A robot's forearm rolls ±180° on this hollow shaft, with the torch cable passing through its middle.

- Datum: the reducer's output face; distances run forward from it.
- Reducer: 52 mm pilot, 3.5 mm high, eight M5 screws on 63 mm, coming from the reducer's side.
- A fixed 44 mm cable tube reaches 16 mm in.
- Ball bearing 100 x 125 x 13 mm at 84 to 97 mm; lip seal for a 105 mm shaft at 98 to 106 mm. The housing ends at 107 mm.
- Forearm joint face at 123 mm: 100 mm bore, eight M6 on 114 mm, a 6 mm dowel at 59 mm radius. Spigot and dowel hole are held in position within 0.03 and 0.02 mm.
- Zero gauge: one pin goes into the housing, the other into a 4 mm hole, 5 mm deep, in the flange's rim at 116 mm. Seen from the front, it lies a quarter turn clockwise from the dowel.
- Four 4 mm leads wind round the shaft in a drum of 138 mm bore, which needs 20 mm free all round. They enter through a 24 mm port at 52 mm, in line with the forearm's dowel.
- Torque 92 N m; bending 340 N m in motion.
- 300 a year.

Bearing, seal and both joints share one axis, so this is a lathe part. I turn it from hollow C45 bar, which holds threads well. Untreated, at some 200 HB, it is too soft for a lip seal's track: the 105 mm diameter must be induction hardened to at least 45 HRC, then ground.

The rear floor is 14 mm thick with eight M5 threads and a 46 mm hole, 1 mm clear of the fixed cable tube all round. From there the bore opens to 86 mm, where leads and torch cable lie side by side.

Outside, the diameters step up toward the front: 96 mm in the drum, 100 mm for the bearing, 105 mm for the seal, then a 146 mm flange. Seal and bearing therefore go on from the rear, the bearing with a light press of 0.01 mm. The 96 mm leaves the leads 21 mm.

The flange is 14 mm thick, with M6 threads right through and a 4 mm spigot for the forearm.

The 5 mm wall is weakest at the port. There 340 N m gives about 14 MPa before the hole's own stress rise, so stiffness and room set the size.

The part in CadQuery (millimetres):

```python
"""Roll shaft."""

import math
import cadquery as cq

SLIP = 0.04
TIGHT = 0.02


def lean(height, angle):
    return height * math.tan(math.radians(angle))


def zero_hole(origin, d=4, depth=5):
    """For a gauge with two pins, which bridges shaft and housing when the forearm's roll (J4) stands at its zero."""
    profile = [(0, 0), (d / 2, 0), (d / 2, depth), (0, depth + lean(d / 2, 31))]
    return cq.Workplane("XY", origin=origin).polyline(profile).close().revolve(360, (0, 0), (0, 1))


WAVE_32_OUT_D, WAVE_32_OUT = 96, 38  # J4: size 32 with the large bore, its gear 81 across
B6820_BORE, B6820_WIDTH = 100, 13
ROLL_SEAL_BORE = 105
ROLL_FRONT = -315
ROLL_DEPTH = 23
SHAFT_X = -170 - WAVE_32_OUT
SHAFT_L, SHAFT_FLANGE_H, SHAFT_BORE, SHAFT_FLOOR, SHAFT_PILOT = 123, 14, 86, 14, 52
SHAFT_PORT_D, SHAFT_PORT_DEPTH, SHAFT_PORT_Z = 24, 12, SHAFT_X + 260
TUBE_REAR = 146
FOREARM_MOUTH = 100


def broken(profile):
    """A profile's corners; a third number at a corner is its chamfer."""
    points = []
    for before, corner, after in zip([profile[-1], *profile], profile, [*profile[1:], profile[0]]):
        if len(corner) == 2:
            points.append(corner)
            continue
        for other in (before, after):
            part = corner[2] / math.dist(corner[:2], other[:2])
            points.append((corner[0] + part * (other[0] - corner[0]), corner[1] + part * (other[1] - corner[1])))
    return points


SHAFT_JOURNAL = SHAFT_X - (ROLL_FRONT + ROLL_DEPTH)
SHAFT_PROFILE = [(23, 4), (SHAFT_PILOT / 2, 4), (SHAFT_PILOT / 2, 0, 0.5), (WAVE_32_OUT_D / 2, 0, 1), (WAVE_32_OUT_D / 2, SHAFT_JOURNAL - 2), ((B6820_BORE + TIGHT / 2) / 2, SHAFT_JOURNAL - 2, 1),
                 ((B6820_BORE + TIGHT / 2) / 2, SHAFT_JOURNAL + B6820_WIDTH), (ROLL_SEAL_BORE / 2, SHAFT_JOURNAL + B6820_WIDTH, 0.5), (ROLL_SEAL_BORE / 2, SHAFT_L - SHAFT_FLANGE_H),
                 (TUBE_REAR / 2, SHAFT_L - SHAFT_FLANGE_H, 1), (TUBE_REAR / 2, SHAFT_L, 1.5), ((FOREARM_MOUTH - SLIP) / 2, SHAFT_L), ((FOREARM_MOUTH - SLIP) / 2, SHAFT_L + 4, 0.5),
                 (SHAFT_BORE / 2, SHAFT_L + 4, 1), (SHAFT_BORE / 2, SHAFT_FLOOR), (23, SHAFT_FLOOR, 0.5)]

out_taps = cq.Workplane("XY").polarArray(63 / 2, 0, 360, 8).circle(5 / 2).extrude(SHAFT_FLOOR)
flange = cq.Workplane("XY", origin=(0, 0, SHAFT_L))
forearm_taps = flange.polarArray(114 / 2, 22.5, 360, 8).circle(6 / 2).extrude(-SHAFT_FLANGE_H)
forearm_dowel = flange.center(59, 0).circle(6 / 2).extrude(-SHAFT_FLANGE_H)
# half a turn from the bend of the wrist leads' loop
port = cq.Workplane("YZ", origin=(WAVE_32_OUT_D / 2, 0, SHAFT_PORT_Z)).circle(SHAFT_PORT_D / 2).extrude(-SHAFT_PORT_DEPTH)

result = (
    cq.Workplane("XZ")
    .polyline(broken(SHAFT_PROFILE))
    .close()
    .revolve(360, (0, 0), (0, 1))
    .cut(out_taps)
    .cut(forearm_taps)
    .cut(forearm_dowel)
    .cut(port)
    .cut(zero_hole((0, -TUBE_REAR / 2, SHAFT_L - SHAFT_FLANGE_H / 2)))
)
```
